A paint gun's needle slides through a soft packing ring that keeps paint in its chamber. Design the nut that presses on this ring and can be tightened as it wears.

Measure along the needle from the head's shoulder, rearward, in mm. The ring is 5.2 mm across and its rear face lies at 24. The body is tapped M6x0.75 from its rear face at 30.5 down to 22.4, with a 5.25 mm core. The needle is 2.96 mm thick and must not touch the nut. Behind the nut hangs the trigger's web, front face at 36.8, with a 4 mm wide slot for the needle. The web must hang free at rest, yet be caught if someone pushes the trigger forward by about a millimetre. The nut is reached from the side with a thin spanner, in a window open behind the body's face. Thinner may drip on it. Quantity: 8,000 a year.

The nut has two ends that work: the front presses the packing, the rear catches the trigger.

It is turned from 7 mm hexagon bar in brass C360, which cuts cleanly at this size, and nickel-plated against paint and thinner. A 5 mm nose enters the 5.25 mm core and bears on the packing at 24. The M6x0.75 thread runs from 24.5 to 31.6, 1.1 mm out past the body's face, so that the nut can still go further in. The hexagon starts at 32.8, 2.3 mm behind the body, which leaves room to take the packing up.

The 3.3 mm bore clears the needle by 0.17 mm all round and leaves 0.85 mm of wall at the 5 mm neck.

Behind the hexagon a 5 mm collar ends at 36.2. That is 0.6 mm short of the web at rest, and wider than its 4 mm slot, so a trigger pushed forward lands on it.

The part in OpenSCAD (millimetres):

```openscad
// Gland nut.

$fn = 96;

WEB = 36.8;
TRIGGER_PLAY = 0.6;  // gap ahead of the web at rest, so that the trigger hangs free
PACKING_BACK = 24;
GLAND = [
    [5, PACKING_BACK], [5, 24.5], [6, 25], [6, 31.6], [5, 31.6], [5, 32.8],
    [7, 32.8], [8, 33.1], [8, 35.3], [7, 35.6], [5, 35.6], [5, WEB - TRIGGER_PLAY]
];
GLAND_HEX = 7;
GLAND_BORE = 3.3;
eps = 0.01;

// Revolves an outline of [diameter, z] about z, closed on the axis.
module turned(outline) {
    corners = [for (p = outline) [p[0] / 2, p[1]]];
    rotate_extrude()
        polygon(concat(corners, [[0, outline[len(outline) - 1][1]], [0, outline[0][1]]]));
}

// A hexagonal bar along z with corners on the x axis.
module hexagon(across_flats, start = -50, end = 50) {
    translate([0, 0, start])
        linear_extrude(height = end - start)
            circle(d = across_flats / cos(30), $fn = 6);
}

difference() {
    intersection() {
        turned(GLAND);
        hexagon(GLAND_HEX);
    }
    translate([0, 0, PACKING_BACK - eps])
        cylinder(d = GLAND_BORE, h = WEB - TRIGGER_PLAY - PACKING_BACK + 2 * eps);
}
```
